- Backs the rear seam of a robot's hollow, bent arm, where an inner and an outer shell meet. One in each arm.
- Datum: the seam plane, upright and fore-and-aft; y runs to the rear, z up from the ground.
- Shells: 2.5 mm ABS. Outside line of the seam (y, z): (42, 1164), (81, 1110), (83, 990), (81, 880), (71, 833), (38, 807), (-15, 805), (-80, 813), (-135, 820), (-185, 818).
- A 25 mm steel tube runs inside, centred on the seam plane: down at y = 38, then forward at z = 839. It must not touch the rib.
- The front seam has its own backing.
- Hand pressure during sanding, then light knocks.
- 300 wanted per year.

The seam lies in one plane although the arm bends, so a flat strip can follow it from shoulder to forearm. I rout it from 10 mm ABS sheet: 5 mm of bonding width for each shell, in the same plastic. It is bonded into one shell and guides the other onto the seam.

The outer edge follows the shells' inside with 0.19 mm for adhesive at the strip's sides. The strip is flat across and the shells are curved, so the gap grows to about 0.5 mm at the seam, and to more near the shoulder: the adhesive must be one that fills it. The strip is 5 mm deep.

The tube decides where it ends. The tube's underside is at z = 826.5. At y = -135 the shell's outside is at 820, and wall, adhesive and rib add about 8 mm at the seam, which makes 828: they would collide. Near y = -82 the rib's top is at about 821 and clears the tube by about 5 mm, so it stops there. At the top it starts just below the shoulder's end, near z = 1,160.

CAD program (build123d, mm):

```python
"""Arm back rib."""

import functools
import math
from bisect import bisect
from itertools import accumulate
from build123d import *

ARM_WALL = 2.5
SEAM_BOND = 0.19
ARM_RIB = (10, 5)
DRAFT = 1.5  # at the seams
SEAM_Y = 5  # only for upright bodies with front and back halves; the arm doesn't use it
ARM_X = 172  # middle of each arm, and the seam between its halves
ARM_ROWS = [
    (25, 1167, 17, 1167, 3, 5, 2.0),
    (42, 1164, 0, 1164, 13, 21, 2.2),
    (66, 1147, -21, 1147, 29, 34, 2.4),
    (81, 1110, -31, 1110, 39, 37, 2.4),
    (84, 1060, -27, 1060, 41, 36, 2.4),
    (83, 990, -15, 990, 40, 35, 2.3),
    (82, 935, -6, 935, 39, 34, 2.3),
    (81, 880, -4, 902, 39, 34, 2.3),
    (71, 833, -9, 884, 39, 34, 2.3),
    (38, 807, -20, 873, 38, 34, 2.3),
    (-15, 805, -40, 868, 36, 33, 2.3),
    (-80, 813, -82, 866, 31, 29, 2.3),
    (-135, 820, -135, 865, 27, 25, 2.3),
    (-185, 818, -185, 866, 36, 32, 2.5),
    (-238, 820, -238, 866, 38, 33, 2.5),
    (-263, 828, -263, 863, 28, 25, 2.4),
    (-275, 838, -275, 856, 13, 12, 2.1),
    (-278, 844, -278, 851, 4, 4, 2.0),
]


def blend(rows, keys):
    """A function from 0..1 to a row, on curves through the rows that never overshoot them; keys are the columns that measure the way."""
    steps = [math.dist([a[k] for k in keys], [b[k] for k in keys]) for a, b in zip(rows, rows[1:])]
    run = [0, *accumulate(steps)]
    rates = [[(v - u) / h for u, v in zip(a, b)] for a, b, h in zip(rows, rows[1:], steps)]
    inner = [[3 * (g + h) / ((g + 2 * h) / p + (2 * g + h) / q) if p * q > 0 else 0 for p, q in zip(a, b)] for a, b, g, h in zip(rates, rates[1:], steps, steps[1:])]
    slopes = [rates[0], *inner, rates[-1]]

    def row(s):
        k = min(max(bisect(run, s * run[-1]) - 1, 0), len(steps) - 1)
        h = steps[k]
        t = (s * run[-1] - run[k]) / h
        return [(1 + 2 * t) * (1 - t) ** 2 * a + t * (1 - t) ** 2 * h * p + t * t * (3 - 2 * t) * b + t * t * (t - 1) * h * q for a, b, p, q in zip(rows[k], rows[k + 1], slopes[k], slopes[k + 1])]

    return row


def arch(turn, fullness):
    """Across (-1..1) and up (0..1) on a half section."""
    c, s = math.cos(turn * math.pi), math.sin(turn * math.pi)
    r = (abs(c) ** fullness + abs(s) ** fullness) ** (-1 / fullness)
    return r * c, r * s


class Skin:
    """Half of a sculpted body on one side of its seam. point(s, t) runs along the body with s and from seam to seam with t; pull points away from the seam."""

    def __init__(self, point, pull, sections, spots=20):
        self.point, self.pull, self.spots = point, Vector(pull), spots
        self.stations = [k / sections for k in (0, 0.4, *range(1, sections), sections - 0.4, sections)]  # closer at the ends
        self.middle = (point(0.5, 0) + point(0.5, 1)) / 2
        self.sense = 1
        self.sense = math.copysign(1, self.normal(0.5, 0.5).dot(self.pull))

    def normal(self, s, t, e=0.004):
        return (self.point(s + e, t) - self.point(s - e, t)).cross(self.point(s, t + e) - self.point(s, t - e)).normalized() * self.sense

    def at(self, s, t, inset=0):
        """A point of the skin, drawn in by the draft and inset from the outside."""
        point, out = self.point(s, t), self.normal(s, t)
        return point - out * inset - (out - self.pull * out.dot(self.pull)) * (point - self.middle).dot(self.pull) * math.tan(math.radians(DRAFT))

    @functools.cache
    def section(self, s, inset, past=0):
        """The arc at s from seam to seam, about the body's middle, and the corners that shut it."""
        points = [self.at(s, j / self.spots, inset) - self.middle for j in range(self.spots + 1)]
        a, b = points[0], points[-1]
        ways = [self.pull - self.normal(s, t) * math.tan(math.radians(DRAFT)) for t in (0, 1)]
        if s in (0, 1):  # the two ends are flat
            square = (b - a).cross(self.pull).normalized()
            points, ways = [p - square * (p - a).dot(square) for p in points], [w - square * w.dot(square) for w in ways]
        arc = Edge.make_spline(points, [ways[0] * (points[1] - a).length, -ways[1] * (points[-2] - b).length], parameters=list(range(self.spots + 1)), scale=False)
        return arc, [b, b - ways[1] * past, a - ways[0] * past, a] if past else [b, a]

    @functools.cache
    def solid(self, inset=0, past=0):
        """The loft, inset from the outside and running straight on past the seam."""
        sections = [self.section(s, inset, past) for s in self.stations]
        return Solid.make_loft([Wire([arc, *(Edge.make_line(p, q) for p, q in zip(corners, corners[1:]))]) for arc, corners in sections]).moved(Location(self.middle))

    def find(self, miss, s=0.5, t=0.5, inset=0):
        """s and t of the place where both numbers that miss(point) gives are zero."""
        for _ in range(30):
            (f, g), (fs, gs), (ft, gt) = (miss(self.at(s + a, t + b, inset)) for a, b in ((0, 0), (1e-4, 0), (0, 1e-4)))
            det = ((fs - f) * (gt - g) - (ft - f) * (gs - g)) * 1e4
            ds, dt = ((ft - f) * g - (gt - g) * f) / det, ((gs - g) * f - (fs - f) * g) / det
            s, t = s + max(-0.1, min(0.1, ds)), t + max(-0.1, min(0.1, dt))
            if abs(ds) + abs(dt) < 1e-7:
                break
        return s, t

    def seat(self, z, x=None, y=None, inset=0):
        """The tangent plane of an upright body at height z and at x (or at y, on its left side): its z points outward, its x is level."""
        s, t = self.find(lambda p: (p.X - x, p.Z - z)) if y is None else self.find(lambda p: (p.Y - y, p.Z - z), t=0.1)
        here = self.at(s, t, inset)
        out = (self.at(s + 0.001, t, inset) - here).cross(self.at(s, t + 0.001, inset) - here).normalized() * self.sense
        return Plane(here, Vector(0, 0, 1).cross(out), out)

    def level(self, z, inset=0, spots=24):
        """x and y along the section at height z, from the left seam to the right."""
        places = [self.find(lambda p: (p.Z - z, math.atan2(abs(p.Y - SEAM_Y), p.X) - math.pi * j / spots), t=j / spots, inset=inset) for j in range(1, spots)]
        return [(p.X, p.Y) for s, t in [(places[0][0], 0), *places, (places[-1][0], 1)] for p in [self.at(s, t, inset)]]

    def station(self, z):
        """s at which the seam of an upright body reaches height z."""
        return self.find(lambda p: (p.Z - z, p.Y - self.middle.Y), t=0)[0]

    def beside_seam(self, s, seam, away, inset):
        """The point at s that lies so far from seam 0 or 1."""
        near, far = seam, 0.5
        for _ in range(20):
            t = (near + far) / 2
            near, far = (t, far) if (self.at(s, t, inset) - self.middle).dot(self.pull) < away else (near, t)
        return self.at(s, t, inset)


def limb(side):
    """The outer (side 1) or inner (side -1) half of the left arm."""
    row = blend(ARM_ROWS, (0, 1, 2, 3))

    def point(s, t):
        y0, z0, y1, z1, outward, inward, full = row(s)
        across, up = arch(t, full)
        return Vector(ARM_X + side * (SEAM_BOND / 2 + (outward if side > 0 else inward) * up), (y0 + y1 + (y0 - y1) * across) / 2, (z0 + z1 + (z0 - z1) * across) / 2)

    return Skin(point, (side, 0, 0), 80, 12)


OUTER, INNER = 1, -1
ARM = {side: limb(side) for side in (OUTER, INNER)}


def arcs(points, flat=0.03):
    """An arc through every three points, or a line where the arc would rise by less than flat."""
    threes = [[Vector(p) for p in points[k:k + 3]] for k in range(0, len(points) - 2, 2)]
    return [Edge.make_line(a, c) if (b - a).cross((c - a).normalized()).length < flat else Edge.make_three_point_arc(a, b, c) for a, b, c in threes]


def seam_rib(body, inset, size, first, last, seam=0, spots=40):
    """A flat rib that lies against both halves of a body, inset from their outside, from one station along a seam to another."""
    (thick, deep), skin = size, body[1]
    outer, inner = [], []
    for k in range(spots + 1):
        s = first + (last - first) * k / spots
        out = skin.normal(s, seam, 0.02)
        point = min((half.beside_seam(s, seam, thick / 2, inset) for half in body.values()), key=out.dot)
        for edge, p in ((outer, point), (inner, point - out * deep)):
            edge.append(p - skin.pull * p.dot(skin.pull))
    with BuildPart() as rib:
        extrude(Face(Wire([*arcs(outer), Edge.make_line(outer[-1], inner[-1]), *arcs(inner[::-2]), Edge.make_line(inner[0], outer[0])])), thick / 2, dir=skin.pull, both=True)
    return rib.part


ARM_BACK_RIB = (0.04, 0.7)

result = seam_rib(ARM, ARM_WALL + SEAM_BOND, ARM_RIB, *ARM_BACK_RIB, seam=0, spots=56)
```
